Please design the rear cap of our shoulder and elbow drives. It closes the drum, carries the driver board, and is the pivot for the free side of the arm's fork. z runs into the drum from its rear end; angles start at the lead's port.

- Drum: bore 57 H7, 7.5 deep; holes for M2.5 at 45°, 135°, 225° and 315°, z = 4.1.
- Plugs enter from z = 2.7 inward: 14 wide at 0°, 8 wide at 60°.
- Board: 42 diameter, underside at z = 2.7, M2 holes on a 35 circle at 90° and 270°.
- Thermal pad under its hot chip: 8 × 5, centred at (−4.5, 9.2), squeezed to 1.2.
- Idler bearing: bore 17, from z = −0.5 to −5.5; comes off by hand.
- A 3.5 mm lead passes through the middle, held at the outer end by a rubber bush, 14 × 3.5.

Radial load: 42 N m across 51 mm, 820 N. Forty a year.

Three jobs share one axis here: spigot, board seat and pivot. That makes it a turned piece. 6061 also carries the chip's heat away; it is anodised against the damp.

The spigot is 56.97 mm, a close sliding fit in the drum, and bored to 50 mm. Its 3.5 mm wall takes the M2.5 threads right through. Two notches, 14 and 8 mm wide, let the plugs in.

The board lies on a ledge 2.7 mm thick, tapped M2. Inside 30 mm diameter the floor drops to 1.5 mm, which leaves the 1.2 mm that the pad needs.

The stub is 16.99 mm, so the bearing slides off. A 0.5 mm shoulder of 19 mm diameter touches only the inner ring and keeps the fork off the drum. The load acts just 2.5 mm from that shoulder, so the stub can be hollow: a 13 mm bore leaves 2 mm of wall, and 1.5 mm round the bush's 14 mm seat.

The part in CadQuery (millimetres):

```python
"""Idler cap large."""

import cadquery as cq

SPIGOT, SCREW_RING, LEDGE, LEDGE_BORE, CAP_FLOOR = 7.5, 3.4, 4.8, 30, 1.5
BOARD_HOLES = 35
PHASE_PLUG = (19.5, 60)
BUS_NOTCH, PHASE_NOTCH = 14, 8  # in a cap's spigot, in front of the board's sockets; the housing's port is as wide, and passes the plug
CAP_PLAY = 0.03
STUB_PLAY = 0.01  # the idler bearings float on their stubs, g6, so that a fork comes apart by hand

d, stator, cap_bore, cap_angles = 63, 56, 50, range(45, 360, 90)
cap = stator + 1
BALL_BEARINGS = {"6803": (17, 26, 5)}
RUN_GAP = 0.5
STUB_BORE = 13
STUB_SEAT = 14
STUB_BUSH = 3.5

bore, _, wide = BALL_BEARINGS["6803"]
bore, end = bore - STUB_PLAY, -RUN_GAP - wide
r = (cap - CAP_PLAY) / 2

# The half section of the turned piece, in (r, z); the housing's end is z = 0
part = (
    cq.Workplane("XZ")
    .polyline([
        (STUB_BORE / 2, CAP_FLOOR - 0.5),
        (STUB_BORE / 2 + 0.5, CAP_FLOOR),
        (LEDGE_BORE / 2, CAP_FLOOR),
        (LEDGE_BORE / 2, SPIGOT - LEDGE),
        (cap_bore / 2, SPIGOT - LEDGE),
        (cap_bore / 2, SPIGOT),
        (r - 0.3, SPIGOT),
        (r, SPIGOT - 0.3),
        (r, 0),
        (bore / 2 + 1, 0),
        (bore / 2 + 1, -RUN_GAP),
        (bore / 2, -RUN_GAP),
        (bore / 2, end + 0.3),
        (bore / 2 - 0.3, end),
        (STUB_SEAT / 2 + 0.3, end),
        (STUB_SEAT / 2, end + 0.3),
        (STUB_SEAT / 2, end + STUB_BUSH),
        (STUB_BORE / 2, end + STUB_BUSH),
    ])
    .close()
    .revolve(360, (0, 0, 0), (0, 1, 0))
)

# Notches through which the plugs slide into the board from outside
for angle, width in [(0, BUS_NOTCH), (PHASE_PLUG[1], PHASE_NOTCH)]:
    notch = (
        cq.Workplane("XY", origin=(0, 0, SPIGOT - LEDGE))
        .box(d, width, SPIGOT, centered=(False, True, False))
        .rotate((0, 0, 0), (0, 0, 1), angle)
    )
    part = part.cut(notch)

# M2 threads for the board
part = part.cut(cq.Workplane("XY").rarray(1, BOARD_HOLES, 1, 2).circle(2 / 2).extrude(SPIGOT))

# M2.5 threads for the housing's radial screws
for angle in cap_angles:
    screw = (
        cq.Workplane("YZ", origin=(0, 0, SPIGOT - SCREW_RING))
        .circle(2.5 / 2)
        .extrude(d / 2)
        .rotate((0, 0, 0), (0, 0, 1), angle)
    )
    part = part.cut(screw)

result = part
```
